If somebody trips over a lead, the pull must not reach the driver's terminals. Two silicone-covered leads, 2.4 mm thick, lie in S-shaped grooves on a flat plastic seat and stand 0.6 mm above it. Your part presses them down.

Datum is the middle of the seat. The grooves cross it in x, centred on y = -11.5 and +11.5, and each shifts its lead by 15 mm in y. Threaded M3 inserts sit at y = -23, 0 and 23, all on x = 0, and the screws have 7 mm washers. A wall stands at x = -13.4, the leads' rubber grommets stick out of it as far as x = -11.9, and the circuit board begins at x = 12. A round post of 5 mm radius stands at (-10, 33). One lead carries 4.3 kV inside its insulation, and the other is earthed. We need ten a year.

The grooves do the guiding, so the clamp can be a flat bar. It is laser cut from the lid's 3 mm acrylic, which insulates and saves ordering another sheet.

At 21 mm wide it covers both bends of each S and clears the wall, its grommets and the board. At 56 mm long it reaches 5 mm past the outer screws' centres. A square corner would touch the round post, so the corners have a 5 mm radius, which leaves about 1 mm.

Three screws, one on each side of every lead, pull the bar down evenly and squeeze both leads by the 0.6 mm that they stand proud. Their holes are 3.8 mm, loose enough for inserts that were melted in slightly off place.

CAD program (build123d, mm):

```python
"""Lead clamp."""

from build123d import *

LID = 3
SCREW_HOLE = 3.8
TERMINALS = {"red": (-53, 0), "black": (-11, 23)}
CLAMP_L = 56
CLAMP_W = 21
CLAMP_R = 5
LEAD_PITCH = TERMINALS["black"][1] - TERMINALS["red"][1]
CLAMP_HOLES = GridLocations(0, LEAD_PITCH, 1, 3).locations


def flat_lead_clamp():
    with BuildSketch() as flat:
        RectangleRounded(CLAMP_W, CLAMP_L, CLAMP_R)
        with Locations(CLAMP_HOLES):
            Circle(SCREW_HOLE / 2, mode=Mode.SUBTRACT)
    return flat.sketch


with BuildPart() as bar:
    extrude(flat_lead_clamp(), LID)

result = bar.part
```
